Two small hydraulic cylinders tilt the forks of a warehouse truck. The rear eye of each one swings on a pin that stands out from one side of a carriage plate.

- The plate is 25.4 mm thick and has a 16 mm hole on the pin's axis, 22 mm from the plate's edge. Nothing may stand out on its far side, where the mast runs.
- The cylinder's eye has a 25.1 mm bore, is 30 mm wide and 42 mm across. Its middle is 23.2 mm from the plate's face.
- Force: 16.1 kN at the relief pressure, square to the pin.
- The eye swings a few degrees at each tilt.
- The cylinder must come off sideways without cutting or grinding; there is about 38 mm of room to slide it once the lift cylinder in the middle of the mast is out, and at most 21 mm while that is in.
- 300 a year.

A pin held at one end has to be stiff at its root, so this one is welded to the plate. That calls for S355, turned from bar in two chuckings.

A 15.8 mm spigot, 12 mm long, drops into the plate's hole and holds the pin in place for welding. It ends inside the plate. The weld runs round a collar, 36 mm in diameter and 8 mm thick, which also sets the eye's distance from the plate.

The bearing part is 24.94 mm in diameter and 30.4 mm long, so the eye has 0.4 mm of end play. A 23.9 mm groove beyond it takes a standard circlip. With the lift cylinder out and the clip off, the eye slides off the pin, which takes about 35 mm.

At the collar's face, 16.1 kN acts 15.2 mm out: 16,100 x 15.2 / 1,523 mm³ = 161 MPa, under half of yield. In one piece with the plate, the wider collar would see about 82 MPa there, but only the weld joins them. Round a square foot, on the side that is bent most, the plate's edge leaves room for a 4 mm fillet at most, with a throat of 2.8 mm: 16,100 x 23.2 / 2,850 mm³ = 131 MPa. That would do for a steady load, but this one comes and goes at each tilt, and a fillet cracks from its root.

So the collar's foot has a 5 mm x 45° bevel. It is filled with weld and topped with a fillet that runs from the bevel's upper edge to 3 mm out on the plate, 1 mm short of the plate's edge. The throat is then about 6.9 mm on a mean diameter of 32 mm, and the weld sees 16,100 x 23.2 / 5,550 mm³ = 67 MPa, about half as much.

CAD program (build123d, mm):

```python
"""Cylinder pin. Located by its spigot and welded in the bevel round its collar's foot, with a DIN 471 groove past the cylinder's eye."""

from build123d import *

PIN_HOLE = 16
PIN_COLLAR = 8
PIN_GRIP = 30.4
PIN_BEVEL = 5  # at 45 degrees, filled with weld


def shape(plane, *points):
    """A face through (u, v) corners; a third number rounds that corner."""
    with BuildSketch() as sketch:
        Polygon(*(p[:2] for p in points), align=None)
        for u, v, radius in (p for p in points if len(p) > 2):
            fillet(sketch.vertices().sort_by_distance((u, v, 0))[0], radius)
    face = sketch.sketch.face()
    return plane * (face if face.normal_at().Z > 0 else -face)


def turned(*points, axis=Axis.Z, plane=Plane.XZ):
    revolve(shape(plane, *points), axis)


spigot, r, clip = PIN_HOLE / 2 - 0.1, 12.47, PIN_COLLAR + PIN_GRIP
with BuildPart() as p:
    turned((0, -12), (spigot - 1, -12), (spigot, -11), (spigot, 0), (18 - PIN_BEVEL, 0), (18, PIN_BEVEL), (18, PIN_COLLAR), (r, PIN_COLLAR), (r, clip), (11.95, clip), (11.95, clip + 1.3), (r, clip + 1.3),
           (r, clip + 4), (r - 1, clip + 5), (0, clip + 5))

result = p.part
```
